On top of a delivery robot, this member forms the right side of the rack that carries a belt conveyor; 1,000 are needed a year. With x from the centreline, y forward from the axle and z from the floor, it rests on a frame at z 548 with screw points at x 194, y −112 and 52, takes the feet of four cross bearers at x 194, y −280, −112, 52 and 175, and is tied to its opposite number by plates across its ends at y −388 and 250, with screws at x 215, z 587 and 635. Two uprights of 12 × 25 mm bar stand in it at x 222, y −237 and 95, and may each be pushed sideways by up to 290 N at z 758, while a tote rolling on loads the front bearer's foot with 320 N; small sensors and a tote stop need a level top at z 652, the rack's earth lead needs an M6 thread in the ledge at x 212, y −348, the belt's bed comes out to x 203, and nothing may pass x 250.

Bearers below, accessories on top and plates at both ends ask for a surface on every side, so the member is a long open box: 304 sheet, 1.5 mm, laser-cut and folded into a channel with end flanges. Stainless needs no paint where totes and hands rub.

The channel is 104 mm high, with a 64 mm ledge and a 42 mm lip. The front bearer's 320 N acts 123 mm beyond the frame's screw, which makes 39 N m and under 5 MPa in this section. Across the ledge it is another matter: the foot presses 51 mm in from the web, and on a bare ledge 320 × 51 = 16 N m on some 80 mm of 1.5 mm sheet would make 540 MPa. Even if the bearer's screwed end halved that, it would be past the 210 MPa or so at which 304 yields. So two gussets of the same sheet stand by the edges of the foot, at y 158 and 188, from x 205 to the web, welded to ledge, web and lip. Only the 11 mm from the bearer's screw to the gussets are left to bend: 320 × 11 = 3.5 N m on some 50 mm of ledge makes 190 MPa, even without help from the bearer's screwed end.

Each upright stands on the ledge, screwed from below, and passes through a close slot in the lip. A 290 N push at z 758 then presses on the slot's edge with 290 × 208 / 102 = 590 N, in the plane of the sheet, where it is stiff.

Clinch nuts in the lip take the tote stop and a sensor, with three spare sensor places. Three windows are cut in the ledge, clear of the bearers' feet.

The model, in build123d:

```python
"""Right side member."""

import itertools
import math
from build123d import *

UP, DOWN, RIGHT, LEFT, FORE, AFT = (Vector(v) for v in ((0, 0, 1), (0, 0, -1), (1, 0, 0), (-1, 0, 0), (0, 1, 0), (0, -1, 0)))
CUT = Mode.SUBTRACT
CLEAR = {3: 3.4, 4: 4.5, 5: 5.5, 6: 6.6, 8: 9, 12: 12.5}  # clearance holes, ISO 273 up to M8
CLINCH = {3: (4.2, 6.3, 1.5), 4: (5.4, 7.9, 2), 5: (6.4, 8.7, 2), 6: (8.7, 11, 4)}  # clinch nuts: hole, body, height
BEND_R = {1.5: 1.5, 2: 2, 3: 4, 6: 6}  # inside radius by thickness


def pm(half, about=0):
    return about - half, about + half


SHEET = 3
THIN = 2
RACK_X, RACK_REAR, RACK_FRONT, RACK_Z, RACK_TOP = 247, -388, 250, 548, 652
RACK_T, RACK_LIP, RACK_LEDGE, RACK_BOLT_X = 1.5, 205, 183, 194
LEDGE_Z, LEDGE_WINDOWS = RACK_Z + RACK_T, ((-205, -140), (-88, 26), (198, 236))
FRAME_Y = -30
POST_PITCH = 164
BEARER_FOOT = LEDGE_Z + THIN
BEARERS_Y = (-280, FRAME_Y - POST_PITCH / 2, FRAME_Y + POST_PITCH / 2, 175)
GUSSETS_Y = (158, 188)  # by the edges of the front bearer's foot
UPRIGHT_X = 222
UPRIGHTS_Y = (-237, 95)
UPRIGHT_T = 12
UPRIGHT_W = 25
UPRIGHT_FOOT = LEDGE_Z - RACK_TOP
EYE_X = 232
EYES_Y = (205, -332)
SPARE_EYES_Y = (-205, -56, 130)
TOTE_L = 345
TOTE_Y = -86
TOTE_STOP_Y = TOTE_Y - TOTE_L / 2


def spots(way, xs, ys, zs):
    return [(Vector(p), way) for p in itertools.product(*(v if isinstance(v, tuple) else (v,) for v in (xs, ys, zs)))]


def on(places, row):
    return [((at * Pos(p)).position, (at * Pos(way)).position - at.position) for at in places for p, way in row]


def seats(row):
    return [Plane(p, z_dir=way).location for p, way in row]


UPRIGHTS = [Pos(s * UPRIGHT_X, y, RACK_TOP) * Rot(0, 0, 90 - 90 * s) for s in (-1, 1) for y in UPRIGHTS_Y]
RACK_SCREWS, OVERHANG_SCREWS = (spots(UP, RACK_BOLT_X, ys, BEARER_FOOT) for ys in (BEARERS_Y[1:3], BEARERS_Y[::3]))
RACK_EARTH = spots(UP, 212, -348, LEDGE_Z)
TOTE_STOP_SCREWS = spots(UP, UPRIGHT_X, TOTE_STOP_Y - 18, RACK_TOP + SHEET)
PLATE_SCREWS, TIE_SCREWS = (spots(way, 215, y, (587, 635)) for way, y in ((AFT, RACK_REAR - RACK_T), (FORE, RACK_FRONT + SHEET)))
UPRIGHT_SCREWS = spots(DOWN, 0, pm(7), UPRIGHT_FOOT - RACK_T)
EYE_FOOT_SCREWS = spots(UP, -12, pm(8), THIN)
SPARE_SCREWS = on([Pos(EYE_X, y, RACK_TOP - THIN) for y in SPARE_EYES_Y], EYE_FOOT_SCREWS)


def outline(*corners):
    """A closed sketch through corners (u, v) or (u, v, radius)."""
    if sum(a[0] * b[1] - a[1] * b[0] for a, b in zip(corners, corners[1:] + corners[:1])) < 0:
        corners = corners[::-1]
    with BuildSketch(mode=Mode.PRIVATE) as sketch:
        Polygon(*(c[:2] for c in corners), align=None)
        for u, v, radius in (c for c in corners if len(c) == 3):
            fillet(sketch.vertices().sort_by_distance((u, v, 0))[0], radius)
    return sketch.sketch


def oblong(us, vs, radius=0):
    return outline(*((us[i], vs[j], radius)[:3 if radius else 2] for i, j in ((0, 0), (1, 0), (1, 1), (0, 1))))


def bent(t, *line):
    """The section of a sheet with square bends; the metal lies left of the line."""
    ways = [(Vector(b) - Vector(a)).normalized() for a, b in zip(line, line[1:])]
    lefts = [Vector(-w.Y, w.X) * t for w in ways]
    near, far = [], []
    for k, p in enumerate(line):
        q = Vector(p) + sum(lefts[max(k - 1, 0):k + 1], Vector())
        if 0 < k < len(ways):
            outside = ways[k - 1].cross(ways[k]).Z > 0
            near.append((*p, BEND_R[t] + t * outside))
            far.append((q.X, q.Y, BEND_R[t] + t * (not outside)))
        else:
            near.append(p)
            far.append((q.X, q.Y))
    return outline(*near, *far[::-1])


def prism(axis, span, sketch, mode=Mode.ADD, taper=0):
    """Extrudes a sketch over a span of x (sketch in y, z), y (in x, z) or z (in x, y)."""
    plane, way = {"x": (Plane.YZ, RIGHT), "y": (Plane.XZ, FORE), "z": (Plane.XY, UP)}[axis]
    length = span[1] - span[0]
    face = (Pos(way * span[0]) * plane.location * sketch).face()
    if face.normal_at().dot(way) * length < 0:
        face = -face
    return extrude(face, abs(length), dir=way * math.copysign(1, length), taper=taper, mode=mode)


def block(xs, ys, zs, radius=0, mode=Mode.ADD):
    return prism("z", zs, oblong(xs, ys, radius), mode)


def turned(profile, row=None, mode=Mode.ADD):
    """Revolves a profile of (diameter, z) about z, or about each spot of a row."""
    solid = Solid.revolve((Plane.XZ.location * outline(*((d / 2, *rest) for d, *rest in profile))).face(), 360, Axis.Z)
    add([at * solid for at in seats(row)] if row else solid, mode=mode)


def disc(d, z0, z1, bore=0, row=None, mode=Mode.ADD):
    turned([(bore, z0), (d, z0), (d, z1), (bore, z1)], row, mode)


def holes(d, row, depth=10):
    disc(d, -depth, 0, row=row, mode=CUT)


eye_y = EYES_Y[1]

eye, uprights = [Pos(EYE_X, eye_y, RACK_TOP)], on(UPRIGHTS[2:], UPRIGHT_SCREWS)
with BuildPart() as member:
    prism("y", (RACK_REAR + 5, RACK_FRONT - 5), bent(RACK_T, (RACK_LEDGE, RACK_Z), (RACK_X, RACK_Z), (RACK_X, RACK_TOP), (RACK_LIP, RACK_TOP)))
    prism("z", (RACK_Z + 5, RACK_TOP - 5), bent(RACK_T, (RACK_LIP - 1, RACK_REAR), (RACK_X, RACK_REAR), (RACK_X, RACK_FRONT), (RACK_LIP - 1, RACK_FRONT)))
    web, lip = RACK_X - RACK_T, RACK_TOP - RACK_T
    for y in GUSSETS_Y:  # welded to ledge, web and lip; their corners are cut clear of the bends
        prism("y", pm(RACK_T / 2, y), outline((RACK_LIP, LEDGE_Z), (web - 3, LEDGE_Z), (web, LEDGE_Z + 3), (web, lip - 3), (web - 3, lip), (RACK_LIP, lip)))
    holes(CLEAR[6], RACK_SCREWS)
    holes(CLINCH[6][0], OVERHANG_SCREWS + RACK_EARTH)
    holes(CLEAR[8], PLATE_SCREWS + TIE_SCREWS)
    holes(CLEAR[5], uprights)
    for y in UPRIGHTS_Y:  # the uprights stand on the ledge and lean on the lip
        block(pm(UPRIGHT_T / 2 + 0.3, UPRIGHT_X), pm(UPRIGHT_W / 2 + 0.3, y), (RACK_TOP - RACK_T, RACK_TOP), 0.5, CUT)
    for span in LEDGE_WINDOWS:
        block((RACK_LEDGE + 12, RACK_X - 10), span, (RACK_Z, LEDGE_Z), 10, CUT)
    holes(CLINCH[4][0], on(eye, EYE_FOOT_SCREWS) + SPARE_SCREWS)
    holes(CLINCH[5][0], TOTE_STOP_SCREWS)

result = member.part
```
